On the robot's turret a 40 mm bundle of leads crosses from the tray to the arm. It needs a guide at the point where it leaves.

Datum: the midpoint between two M6 threads, 32 mm apart along x, on a flat machined pad of 35 mm radius. The bundle passes horizontally along y. Its centre is 60 mm above the pad, and the guide's face toward the tray must stand 25 mm from the screw line. A slit rubber grommet for 5 mm sheet, 40 mm inside and 46 mm in its seat, protects the bundle.

The leads already have plugs on both ends when they are laid in, so they can't be threaded through a closed hole. The thickest single lead is 18 mm. Reckon with 100 N from the bundle in any direction; a clamp elsewhere takes the rest of its pull. There is spatter and dust. We need 300 a year.

One strip with one square bend does this: a foot on the pad and an upright flange round the bundle. I cut it from 4.76 mm S235, which suits the grommet's groove, and bend it to an inner radius of 5 mm.

The flange is 60 mm wide and 90 mm high, with a 46 mm hole centred at 60 mm. That leaves 7 mm of steel at each side. A 20 mm slot runs from the hole out through the top edge, so the leads go in one by one, the 18 mm lead included, and the slit grommet then closes round them.

At the bend, 100 N on a 60 mm lever gives 6,000 / (60 × 4.76² / 6) = 26 MPa, far below yield. The foot reaches 14 mm behind the screws. The outer corners are rounded, the edges are tumbled so that they don't cut the leads, and the part is powder coated.

The part in CadQuery (millimetres):

```python
"""Harness bracket."""

import cadquery as cq

THICK = 4.76
CLEARANCE = {3: 3.4, 4: 4.5, 5: 5.5, 6: 6.6, 8: 9, 10: 11, 12: 13.5, 16: 17.5}
J1_MOTOR_Z = 212
CLIP_AT, CLIP_W, CLIP_FOOT, CLIP_Y, CLIP_HOLE_Z, CLIP_BEND_R, CLIP_SLOT = (115, 92), 60, 14, 67, 272, 5, 20  # the harness bracket; the leads go in by its slot
GROMMET_HOLE = 46
CLIP_BOLTS = [(-16, 0), (16, 0)]

back = CLIP_AT[1] - CLIP_Y  # the flange's outer face
hole = CLIP_HOLE_Z - J1_MOTOR_Z
top = hole + CLIP_W / 2
bend = THICK + CLIP_BEND_R

# base, square bend and flange
bracket = (
    cq.Workplane("YZ")
    .moveTo(-CLIP_FOOT, 0)
    .lineTo(back - bend, 0)
    .tangentArcPoint((back, bend), relative=False)
    .lineTo(back, top)
    .lineTo(back - THICK, top)
    .lineTo(back - THICK, bend)
    .tangentArcPoint((back - bend, THICK), relative=False)
    .lineTo(-CLIP_FOOT, THICK)
    .close()
    .extrude(CLIP_W / 2, both=True)
)
bracket = bracket.edges("|Z").edges("<Y").fillet(6)
bracket = bracket.edges("|Y").edges(">Z").fillet(16)

bolt_holes = cq.Workplane("XY").pushPoints(CLIP_BOLTS).circle(CLEARANCE[6] / 2).extrude(THICK)

flange = cq.Workplane("XZ", origin=(0, back, 0))
grommet_hole = flange.center(0, hole).circle(GROMMET_HOLE / 2).extrude(THICK)
slot = flange.center(0, top).rect(CLIP_SLOT, CLIP_W).extrude(THICK)

result = bracket.cut(bolt_holes).cut(grommet_hole.union(slot))
```
